- The moving jaw carrier of an air gripper, 10,000 a year. Datum: centre of its underside, +X outboard, Z up.
- Straddles a rail 7 wide, top at Z 2.5
- Two rows of six 1.6 mm balls, centres Y ±3.65, Z 1.25; each row is 9.7 long and shifts 2 mm in the finger
- Jaw face at Z 5.8: M2.5 at Y ±6; 2 H9 dowel at X 4
- End plates: M1.6 at Y ±5, Z 4, both ends
- Drive plate under the −Y side: M1.6 at X 0 and 4, Y −6.1; a 2 mm roller at X −2.7 stands 2 mm up into the finger
- A bolt with a 3.8 mm head, at X −2.8 when open, must be reached from above
- Room: 19 wide, X −6.8 to 7.2 with end plates
- Grip up to 27 N at Z 25.8, driven at Z −4.3; 58 N vertical

The grip and its drive form a couple of 27 N × 30 mm = 0.81 N m. That puts about 50 N on an end ball, so the raceways must be hard. The finger is milled, broached and tapped soft in stainless 420, then hardened, and its raceways are ground as gothic arches.

Twelve millimetres of length hold the 9.7 mm row and its 2 mm of travel, with 0.15 mm to spare at each end. The saddle is 7.6 mm wide, 0.3 mm clear of the rail on each side, under a bridge that is 2.8 mm thick below the jaw face's 0.2 mm channel.

A 5 mm hole at X −2.5 goes through the bridge, so the bolt head passes with 0.3 mm to spare when the finger is fully open.

The jaw thread at Y −6 lies almost over a drive-plate thread. At 3 and 2.3 mm deep they stop 0.5 mm apart, although their drillings meet, so jaw screws may enter only 3 mm.

CAD program (CadQuery, mm):

```python
"""Finger. The right finger: +X points outboard, z = 0 is the underside of its legs."""

import math
import cadquery as cq

HEIGHT = 19
EDGE_BREAK = 0.15
DRILL_POINT = 118
M1_6 = (1.6, 0.35, 1.25)
M2_5 = (2.5, 0.45, 2.05)
H9_FIT = 0.01  # the jaw's locating hole is cut so much over its pin, in the middle of H9
SLIP = 0.02
REAM_STOCK, REAM_RUN_OUT = 0.2, 0.6
BALL_D = 1.6
RACE_Y, RACE_Z = 3.65, 14.45
RACE_R, CONTACT_ANGLE = 0.85, 45  # gothic arch, form-ground after hardening
FINGER_L = 12
FINGER_W = 17
FINGER_H = 5.8
FLANK_H, FINGER_CHAMFER = 5.1, 0.35
LEG_W, SADDLE_W, BRIDGE_H = 15, 7.6, 3
JAW_CHANNEL_W, JAW_CHANNEL_DEPTH = 7, 0.2
FLANK_GROOVE_Z, FLANK_GROOVE_DEPTH = 16.15, 0.15
FLANK_GROOVE_W = 0.4  # the thinnest slitting saw
JAW_PITCH, JAW_DEPTH, JAW_DRILL_DEPTH, JAW_MOUTH = 12, 3, 3.7, 3
JAW_PIN_D, JAW_PIN_DEPTH, JAW_PIN_X = 2, 2, 4  # 2 H9, for an ISO 2338 pin
ACCESS_D, ACCESS_X, ACCESS_MOUTH = 5, -2.5, 5.4
PLATE_SCREW_PITCH, PLATE_SCREW_Z, PLATE_THREAD_DEPTH, PLATE_DRILL_DEPTH = 10, 17.2, 3, 3.6
JOINT_HOLE_Y, JOINT_SCREW_XS, JOINT_THREAD_DEPTH, JOINT_DRILL_DEPTH = 6.1, (0, 4), 2.3, 2.9
ROLLER_D, ROLLER_L, ROLLER_X, ROLLER_SEAT = 2, 3, -2.7, 1  # dowels the joint to the finger, shut in between them
FINGER_Z = HEIGHT - FINGER_H
ROLLER_DEPTH = ROLLER_L - ROLLER_SEAT + 0.1
# from a flank's centre to the ball's
ARCH_OFFSET_Y = (RACE_R - BALL_D / 2) * math.cos(math.radians(CONTACT_ANGLE))
ARCH_OFFSET_Z = (RACE_R - BALL_D / 2) * math.sin(math.radians(CONTACT_ANGLE))
SIDES = (1, -1)


def point_length(d):
    return d / 2 / math.tan(math.radians(DRILL_POINT / 2))


def stepped_hole(*steps, mouth=None, flat=False):
    """A hole down from the work plane in steps of (diameter, depth), with a 90 degree mouth and a drill point."""
    first_d, (last_d, last_depth) = steps[0][0], steps[-1]
    outline = [(0, 0), (mouth / 2, 0), (first_d / 2, (mouth - first_d) / 2)] if mouth else [(0, 0), (first_d / 2, 0)]
    for (d, depth), (next_d, _) in zip(steps, steps[1:]):
        outline += [(d / 2, depth), (next_d / 2, depth)]
    outline += [(last_d / 2, last_depth), (0, last_depth + (0 if flat else point_length(last_d)))]
    section = cq.Workplane("XZ").polyline([(r, -depth) for r, depth in outline]).close()
    return section.revolve(360, (0, 0), (0, 1)).val()


def tapped_hole(thread, depth, drill_depth, mouth=None):
    return stepped_hole((thread[0], depth), (thread[2], drill_depth), mouth=mouth)


def reamed_hole(d, fit, depth, drill_depth=None):
    """A hole for a pin of diameter d, reamed to d + fit; the pin stops on the step to the drilled part."""
    return stepped_hole(
        (d + fit, depth), (d - REAM_STOCK, drill_depth or depth + REAM_RUN_OUT), mouth=d + 2 * EDGE_BREAK
    )


def drill(part, plane, points, hole):
    """Cut the hole into the part at each of the plane's points."""
    return part.cut(cq.Workplane(plane).pushPoints(points).eachpoint(lambda loc: hole.moved(loc), True))


finger = (
    cq.Workplane("XY")
    .box(FINGER_L, FINGER_W, FINGER_H, centered=(True, True, False))
    .edges("|X").edges(">Z").chamfer(FINGER_CHAMFER)
    .edges("(<X or >X) and (not <Z)").chamfer(EDGE_BREAK)
)

saddle = cq.Workplane("YZ").rect(SADDLE_W, 2 * (FINGER_H - BRIDGE_H)).extrude(FINGER_L / 2, both=True)
ledges = (
    cq.Workplane("YZ")
    .rarray(FINGER_W, 1, 2, 1)
    .rect(FINGER_W - LEG_W, 2 * (FINGER_H - FLANK_H))
    .extrude(FINGER_L / 2, both=True)
)
flank_grooves = (
    cq.Workplane("YZ")
    .center(0, FLANK_GROOVE_Z - FINGER_Z)
    .rarray(FINGER_W, 1, 2, 1)
    .rect(2 * FLANK_GROOVE_DEPTH, FLANK_GROOVE_W)
    .extrude(FINGER_L / 2, both=True)
)
jaw_channel = (
    cq.Workplane("YZ")
    .polyline([
        (-JAW_CHANNEL_W / 2, FINGER_H),
        (JAW_CHANNEL_W / 2, FINGER_H),
        (JAW_CHANNEL_W / 2 - JAW_CHANNEL_DEPTH, FINGER_H - JAW_CHANNEL_DEPTH),
        (-JAW_CHANNEL_W / 2 + JAW_CHANNEL_DEPTH, FINGER_H - JAW_CHANNEL_DEPTH),
    ])
    .close()
    .extrude(FINGER_L / 2, both=True)
)
flank_breaks = (
    cq.Workplane("YZ")
    .center(0, FINGER_H - FLANK_H)
    .rarray(FINGER_W, 1, 2, 1)
    .polygon(4, 2 * EDGE_BREAK)
    .extrude(FINGER_L / 2, both=True)
)
finger = finger.cut(saddle).cut(ledges).cut(flank_grooves).cut(jaw_channel).cut(flank_breaks)

# Raceways
arch_y, arch_z = RACE_Y - ARCH_OFFSET_Y, RACE_Z - FINGER_Z
arch_half_w = math.sqrt(RACE_R**2 - ARCH_OFFSET_Z**2)
arch_half_h = RACE_R - ARCH_OFFSET_Z
race = (
    cq.Workplane("YZ")
    .moveTo(arch_y + arch_half_w, arch_z)
    .threePointArc((arch_y, arch_z + arch_half_h), (arch_y - arch_half_w, arch_z))
    .threePointArc((arch_y, arch_z - arch_half_h), (arch_y + arch_half_w, arch_z))
    .close()
    .extrude(FINGER_L / 2, both=True)
)
finger = finger.cut(race).cut(race.mirror("XZ"))

# Jaw face
jaw_face = cq.Plane(origin=(0, 0, FINGER_H), xDir=(1, 0, 0), normal=(0, 0, 1))
channel_floor = cq.Plane(origin=(0, 0, FINGER_H - JAW_CHANNEL_DEPTH), xDir=(1, 0, 0), normal=(0, 0, 1))
finger = drill(
    finger,
    jaw_face,
    [(0, side * JAW_PITCH / 2) for side in SIDES],
    tapped_hole(M2_5, JAW_DEPTH, JAW_DRILL_DEPTH, JAW_MOUTH),
)
finger = drill(
    finger, channel_floor, [(ACCESS_X, 0)], stepped_hole((ACCESS_D, BRIDGE_H), mouth=ACCESS_MOUTH, flat=True)
)
finger = drill(
    finger, channel_floor, [(JAW_PIN_X, 0)], reamed_hole(JAW_PIN_D, H9_FIT, JAW_PIN_DEPTH, drill_depth=BRIDGE_H)
)

# Fixings for the stopper plates and the joint
for end in SIDES:
    end_face = cq.Plane(
        origin=(end * FINGER_L / 2, 0, PLATE_SCREW_Z - FINGER_Z), xDir=(0, 1, 0), normal=(end, 0, 0)
    )
    finger = drill(
        finger,
        end_face,
        [(side * PLATE_SCREW_PITCH / 2, 0) for side in SIDES],
        tapped_hole(M1_6, PLATE_THREAD_DEPTH, PLATE_DRILL_DEPTH),
    )
underside = cq.Plane(origin=(0, -JOINT_HOLE_Y, 0), xDir=(1, 0, 0), normal=(0, 0, -1))
finger = drill(finger, underside, [(ROLLER_X, 0)], reamed_hole(ROLLER_D, SLIP, ROLLER_DEPTH))
finger = drill(
    finger,
    underside,
    [(x, 0) for x in JOINT_SCREW_XS],
    tapped_hole(M1_6, JOINT_THREAD_DEPTH, JOINT_DRILL_DEPTH),
)

result = finger
```
